Hidden frame of a cabinet filter fan; it holds itself in the wall and carries up to 0.6 kg. Datum: cut-out centre, y up, z outward from 0.5 in front of the wall's face, with the unit pushed home.
- Wall: cut-out 92 +0.5 mm square; sheet 1.2, 1.5, 2.0 or 2.4; pushed in by hand. Optional countersunk ST2.9 screws on a 99 square.
- Gasket: front at z 1.0, 3 thick, works at 1.5 to 2.1, pushes about 50 N at 1.8; 5 mm openings round the screws.
- Fan: 80 square, front at z −10; M4 screws on a 71.5 square, in sleeves 6 across and 1.5 long.
- Filter: 89.5 x 82.5 x 5, pressed from the front at z −2.2, by 0.3.
- Cover: seat z 2.2, rim 110.8 inside; hooks 6.5 wide at x ±37, y ±44.3, catching at z −6; key 16 x 1 at y −52; drains 14 wide at x ±25; sill rising rearward at 30° from y −42.4.
- Suction 40 Pa; splashes drain forward; no 12 mm finger passes.
- Flammability UL 94 V-0; 50,000 yearly.

The sheet range decides the shape. A latch rooted at the flange would be under 5 mm long and would break, so twelve latches point forward from a bar behind the tray, outside its unbroken wall. The shortest lever is 13.7 mm; bending 1.3 mm strains it 1.5 x 1.33 x 1.3 / 13.7² = 1.4%. Three latch lengths keep the gasket at 1.8 to 2.1 mm on all four sheets, and pads 1.5 mm high stop the push.

PC-ABS V0, injection moulded, suits snap arms at this volume. Two slides form the latches' outsides. The beads for the cover's hooks are only 0.25 mm high, so they strip off the core.

The floor is 1.5 mm, the sleeves' length. Its grid has gaps of 7.4 mm at most and is closed below y −34, since 40 Pa lifts water 4 mm. A ledge and ribs 1.6 mm high hold the filter off the floor, so most of it passes air. The upper and lower walls flare at 30° to clear the sill.

The part in CadQuery (millimetres):

```python
"""Base."""

from math import radians, tan
import cadquery as cq

DRAFT, ROOT_R = 1, 0.5
FACE = 114
PROUD = 4
CORNER_R = 5
SKIN, RIM = 1.8, 1.6
SLAT_ANGLE = 30
NOTCH_W = 16
KEY_Y, KEY_T = -52, 1  # the cover's key, a rib NOTCH_W wide, lets the cover seat only the right way up
DRAIN_X = 25
DRAIN_W = 14
DRAIN_IN_FLANGE = 0.2
HOOK_X = 37
CATCH_Z = -6
SEAT = PROUD - SKIN
SLOPE = tan(radians(SLAT_ANGLE))
CUT_OUT = 92
FLANGE, FLANGE_T = FACE - 2 * RIM - 0.7, 1.2
TRAY, TRAY_R, TRAY_DEPTH, WALL, FLOOR, LEAD_IN = CUT_OUT - 0.4, 3, 10, 1.4, 1.5, 1
BAY_W, BAY_DEPTH, BAY_R, FLARE_Z = 50, 3.4, 1, -1.65  # room for the latches outside the unbroken wall
SHEETS = (1.8, 2.3, 2.8)  # three lengths of latch, each for sheet up to this thickness
LATCH_PITCH, LATCH_W, LATCH_T, LATCH_ROOT, BAR_W, WEB_T = 8.5, 5, 1.3, -17.5, 3.5, 1.5
GRIP, NOSE_LAND, NOSE_RAMP, PILOT = 1.3, 0.5, 5, 0.8  # the nose reaches behind the sheet, the pilot stands in the cut-out
BEAD, BEAD_W, BEAD_LAND, BEAD_RAMP = 0.25, 7, 0.4, 1.2  # catches for the cover's hooks, shallow enough to strip off the core
GRID_RADII, GRID_BAR, SPOKES, SPOKE_W = (5, 14, 22, 30, 39), 1.6, 8, 2.2
WEIR_Y = -34  # the grid is shut below this, so that water leaves by the drains
RIB_H, RIB_T, LEDGE = 1.6, 1.2, 1.4  # hold the mat off the floor, so that most of it passes air
FIX_PITCH, FIX_HOLE, FIX_HEAD, FIX_PAD, PAD_H = 99, 3.1, 6.4, 5, 1.5  # for optional wall screws ISO 7050 ST2.9, countersunk to ISO 15065
PAD_ROOT = 0.6  # a cone at each pad's root backs the countersink, and sinks into the gasket
FLANGE_REAR = SEAT - FLANGE_T
WALL_Z = FLANGE_REAR - PAD_H  # the wall's face, with the unit pushed home
FLOOR_Z = FLOOR - TRAY_DEPTH
BAY_Y = TRAY / 2 - BAY_DEPTH
FLARE_Y = BAY_Y - 0.15
BEAD_Y = TRAY / 2 - WALL - (SEAT - CATCH_Z) * tan(radians(DRAFT))
LATCH_END = LATCH_ROOT - BAR_W
LATCH_ROW = [((k + 0.5 - len(SHEETS)) * LATCH_PITCH, WALL_Z - sheet) for k, sheet in enumerate(2 * SHEETS)]  # x and z of each catch
MAT_W = 89.5
MAT_H = 82.5
FAN = 80
FAN_PITCH = 71.5
SLEEVE_HOLE = 6.1


def rounded_rect(width, height, radius):
    return cq.Sketch().rect(width, height).vertices().fillet(radius).reset()


def tray_outline(inset=0, draft=0):
    """The draft moves the outline further in, about the same corner centres."""
    shift = inset + draft
    x, y = BAY_W / 2 + shift + BAY_R, TRAY / 2 - inset - BAY_DEPTH / 2
    bays = cq.selectors.BoxSelector((-x, -TRAY, -1), (x, TRAY, 1))
    bay_floors = cq.selectors.BoxSelector((-x, -y, -1), (x, y, 1))
    return (
        rounded_rect(TRAY - 2 * shift, TRAY - 2 * shift, TRAY_R - shift)
        .push([(0, -TRAY / 2), (0, TRAY / 2)])
        .rect(BAY_W + 2 * shift, 2 * (BAY_DEPTH + shift), mode="s")
        .reset()
        .vertices(bay_floors)
        .fillet(BAY_R + draft)
        .reset()
        .vertices(bays - bay_floors)
        .fillet(BAY_R - draft)
        .reset()
    )


def drafted_tray(inset, top, bottom):
    depth = top - bottom
    lower = tray_outline(inset, depth * tan(radians(DRAFT)))
    return (
        cq.Workplane("XY", origin=(0, 0, top))
        .placeSketch(tray_outline(inset), lower.moved(cq.Location((0, 0, -depth))))
        .loft(ruled=True)
    )


def flare_section(y, front):
    """The tray's upper and lower walls open out at the slats' angle, to clear the sill."""
    mouth = y + (front - FLARE_Z) * SLOPE
    return [(-y, FLARE_Z), (y, FLARE_Z), (mouth, front), (-mouth, front)]


def tray_room():
    flare = cq.Workplane("YZ").polyline(flare_section(FLARE_Y - WALL, SEAT)).close().extrude(HOOK_X, both=True)
    return drafted_tray(WALL, SEAT, FLOOR_Z).edges("<Z").fillet(ROOT_R).union(flare)


def latch_back(z):
    """The inner face of the latches and of their bar, which is drafted."""
    return TRAY / 2 - LATCH_T - (z - LATCH_END) * tan(radians(DRAFT / 2)), z


def wall_latches():
    """Webs carry a bar behind the tray. From it six latches point forward, and stand as struts against the back of the sheet."""
    y, root, reach, tip = TRAY / 2, BAY_Y - WALL / 3, CUT_OUT / 2 + GRIP, LATCH_END - LEAD_IN / 2
    web_h = y - 0.15 - root
    webs = (
        cq.Workplane("XY", origin=(0, root + web_h / 2, FLANGE_REAR))
        .rarray(LATCH_PITCH, 1, len(LATCH_ROW) + 1, 1)
        .rect(WEB_T, web_h)
        .extrude(tip - FLANGE_REAR, taper=DRAFT / 2)
    )
    bar = (
        cq.Workplane("YZ")
        .polyline([latch_back(LATCH_ROOT), latch_back(LATCH_END), (y, LATCH_END), (y, LATCH_ROOT)])
        .close()
        .extrude(len(SHEETS) * LATCH_PITCH, both=True)
    )
    latches = webs.union(bar)
    for corner in (  # the rear end is pointed, to find the cut-out
        [(y, tip + 2 * LEAD_IN), (y - LEAD_IN, tip), (y, tip)],
        [(root, -TRAY_DEPTH), (root, tip), (y - 2 * LEAD_IN, tip)],
    ):
        latches = latches.cut(cq.Workplane("YZ").polyline(corner).close().extrude(TRAY / 2, both=True))
    for x, catch in LATCH_ROW:
        latch = (
            cq.Workplane("YZ", origin=(x, 0, 0))
            .polyline([
                latch_back(catch + PILOT), latch_back(LATCH_ROOT), (y, LATCH_ROOT), (y, catch - NOSE_LAND - NOSE_RAMP),
                (reach, catch - NOSE_LAND), (reach, catch), (y, catch), (y, catch + PILOT),
            ])
            .close()
            .extrude(LATCH_W / 2, both=True)
        )
        latches = latches.union(latch)
    return latches


# a gentle ramp in, 45 degrees out
crest, root = BEAD_Y - BEAD, BEAD_Y + BEAD
bead = (
    cq.Workplane("YZ")
    .polyline([
        (crest, CATCH_Z + BEAD), (root, CATCH_Z - BEAD),
        (root, CATCH_Z + BEAD + BEAD_LAND + BEAD_RAMP), (crest, CATCH_Z + BEAD + BEAD_LAND),
    ])
    .close()
    .extrude(BEAD_W / 2, both=True)
)

lead_in_w = CUT_OUT - 3 * LEAD_IN
lead_in_h = TRAY_DEPTH + SEAT
spread = lead_in_h * tan(radians(40))
lead_in = (
    cq.Workplane("XY", origin=(0, 0, -TRAY_DEPTH))
    .placeSketch(
        rounded_rect(lead_in_w, lead_in_w, TRAY_R - LEAD_IN),
        rounded_rect(lead_in_w + 2 * spread, lead_in_w + 2 * spread, TRAY_R - LEAD_IN + spread)
        .moved(cq.Location((0, 0, lead_in_h))),
    )
    .loft(ruled=True)
)

# tray and flange
flange = (
    cq.Workplane("XY", origin=(0, 0, FLANGE_REAR))
    .placeSketch(rounded_rect(FLANGE, FLANGE, CORNER_R - RIM))
    .extrude(FLANGE_T)
)
base = drafted_tray(0, FLANGE_REAR, -TRAY_DEPTH).intersect(lead_in).union(flange)
base = base.edges(">Z").fillet(ROOT_R)
base = base.union(
    cq.Workplane("YZ").polyline(flare_section(FLARE_Y, FLANGE_REAR)).close().extrude(HOOK_X, both=True)
)
latches = wall_latches()
base = base.union(latches).union(latches.rotate((0, 0, 0), (0, 0, 1), 180))
base = base.cut(tray_room())
for x in (-HOOK_X, HOOK_X):
    hook_bead = bead.translate((x, 0, 0))
    base = base.union(hook_bead).union(hook_bead.rotate((0, 0, 0), (0, 0, 1), 180))

# drains, and the gap for the cover's key
for x in (-DRAIN_X, DRAIN_X):
    drain = cq.Workplane("XY").box(DRAIN_W, FLANGE / 2, 2 * DRAIN_IN_FLANGE)
    base = base.cut(drain.translate((x, -BAY_Y + WALL - FLANGE / 4, SEAT)))
base = base.cut(
    cq.Workplane("XY", origin=(0, KEY_Y + KEY_T - NOTCH_W / 2, FLANGE_REAR))
    .placeSketch(rounded_rect(NOTCH_W + 2 * KEY_T, NOTCH_W, KEY_T))
    .extrude(FLANGE_T)
)

# support grid
draft = FLOOR * tan(radians(DRAFT))
spoke = (
    cq.Workplane("YZ")
    .polyline([
        (-SPOKE_W / 2, FLOOR_Z), (SPOKE_W / 2, FLOOR_Z),
        (SPOKE_W / 2 + draft, -TRAY_DEPTH), (-SPOKE_W / 2 - draft, -TRAY_DEPTH),
    ])
    .close()
    .extrude(FAN / 2, both=True)
)
weir = (
    cq.Workplane("YZ")
    .polyline([(WEIR_Y - FAN, FLOOR_Z), (WEIR_Y, FLOOR_Z), (WEIR_Y + draft, -TRAY_DEPTH), (WEIR_Y - FAN, -TRAY_DEPTH)])
    .close()
    .extrude(FAN / 2, both=True)
)
for inner, outer in zip(GRID_RADII[:-1], GRID_RADII[1:]):
    r_in, r_out = inner + GRID_BAR / 2, outer - GRID_BAR / 2
    slots = (
        cq.Workplane("XZ")
        .polyline([(r_in, FLOOR_Z), (r_out, FLOOR_Z), (r_out - draft, -TRAY_DEPTH), (r_in + draft, -TRAY_DEPTH)])
        .close()
        .revolve(360, (0, 0), (0, 1))
    )
    for k in range(SPOKES // 2):
        slots = slots.cut(spoke.rotate((0, 0, 0), (0, 0, 1), k * 360 / SPOKES))
    base = base.cut(slots.cut(weir))
base = (
    base.copyWorkplane(cq.Workplane("XY", origin=(0, 0, FLOOR_Z)))
    .rarray(FAN_PITCH, FAN_PITCH, 2, 2)
    .hole(SLEEVE_HOLE, FLOOR)
)

# the mat lies on a ledge all round and on a rib along each spoke
mat = cq.Workplane("XY", origin=(0, 0, FLOOR_Z)).rect(MAT_W, MAT_H).extrude(RIB_H)
supports = (
    cq.Workplane("XY", origin=(0, 0, FLOOR_Z))
    .rect(MAT_W, MAT_H)
    .rect(MAT_W - 2 * LEDGE, MAT_H - 2 * LEDGE)
    .extrude(RIB_H)
)
rib = cq.Workplane("XY", origin=(0, 0, FLOOR_Z)).rect(MAT_W, RIB_T).extrude(RIB_H)
for k in range(SPOKES // 2):
    supports = supports.union(rib.rotate((0, 0, 0), (0, 0, 1), k * 360 / SPOKES))
base = base.union(supports.intersect(mat))

# pads that stop on the wall, with holes for wall screws
pad = (
    cq.Workplane("XZ")
    .polyline([
        (0, WALL_Z), (FIX_PAD / 2, WALL_Z), (FIX_PAD / 2, FLANGE_REAR - PAD_ROOT),
        (FIX_PAD / 2 + PAD_ROOT, FLANGE_REAR), (0, FLANGE_REAR),
    ])
    .close()
    .revolve(360, (0, 0), (0, 1))
)
for x in (-FIX_PITCH / 2, FIX_PITCH / 2):
    for y in (-FIX_PITCH / 2, FIX_PITCH / 2):
        base = base.union(pad.translate((x, y, 0)))
base = (
    base.copyWorkplane(cq.Workplane("XY", origin=(0, 0, SEAT)))
    .rarray(FIX_PITCH, FIX_PITCH, 2, 2)
    .cskHole(FIX_HOLE, FIX_HEAD, 90, SEAT - WALL_Z)
)

result = base
```
